A cable gland on a rooftop box needs a seal that closes round two things at once: a round cable of 9 mm and a bare solid wire of 4.1 mm. Their centres lie at (-3, 3) and (5, -4.5) mm from the gland's axis.

The seal sits in a round seat, 24 mm across at its ledge and 24.4 mm at the open end, 16 mm deep. The outer 11.5 mm of the seat's wall is split into fingers, which a cap bends inward by up to 1.9 mm at their tips. Before that, the installer must be able to push both wires through by hand.

It faces rain and sun at -35 to +75 °C and helps to hold the cable against a pull of 156 N. 100,000 a year.

EPDM stands rain, sun and cold, and a plug this short is simply pressed in a mould that parts at one end face.

The plug is 24.4 mm across, so it fills the seat and the fingers start to squeeze it at once. At 14.5 mm long it ends 1.5 mm inside the finger tips, which leaves the rubber room to bulge. Small chamfers of 0.4 mm help it into the seat.

Both holes are 0.2 mm larger than their wires, so these slide in while the cap is slack. Near the outer end a lip 1.2 mm long is 0.8 mm smaller than the wire in diameter. It wipes the wire and sheds rain, and is short enough to push through.

Between the holes 4.2 mm of rubber is left, and about 3.3 mm outside each, so the squeeze reaches both wires all round. The grip at 156 N is to be tested.

CAD program (CadQuery, mm):

```python
"""Gland seal. A rubber plug with a hole for the cable and one for the earth wire"""

import cadquery as cq

SEAT_D = 24.4
SEAL_L, SEAL_PLAY, SEAL_LEAD = 14.5, 0.2, 0.4  # it ends inside the fingers; its holes are free until these close
SEAL_LIP, SEAL_LIP_L = 0.4, 1.2  # a short lip in each hole wipes the cable and sheds rain
SEAL_CABLE, SEAL_EARTH = (-3, 3), (5, -4.5)
ARRAY_EARTH_D = 4.1
ARRAY_CABLE_D = 9


def turned(*profile):
    """A solid about z from (radius, z) points."""
    return cq.Workplane("XZ").polyline(profile).close().revolve(360, (0, 0, 0), (0, 1, 0))


lip_top = SEAL_L - SEAL_LEAD
seal = cq.Workplane("XY").circle(SEAT_D / 2).extrude(SEAL_L).edges("%CIRCLE").chamfer(SEAL_LEAD)
for (x, y), d in ((SEAL_CABLE, ARRAY_CABLE_D), (SEAL_EARTH, ARRAY_EARTH_D)):
    free, lip = (d + SEAL_PLAY) / 2, d / 2 - SEAL_LIP
    hole = turned((0, 0), (free, 0), (free, lip_top - SEAL_LIP_L - SEAL_LEAD), (lip, lip_top - SEAL_LIP_L), (lip, lip_top),
                  (free, SEAL_L), (0, SEAL_L))
    seal = seal.cut(hole.translate((x, y, 0)))

result = seal
```
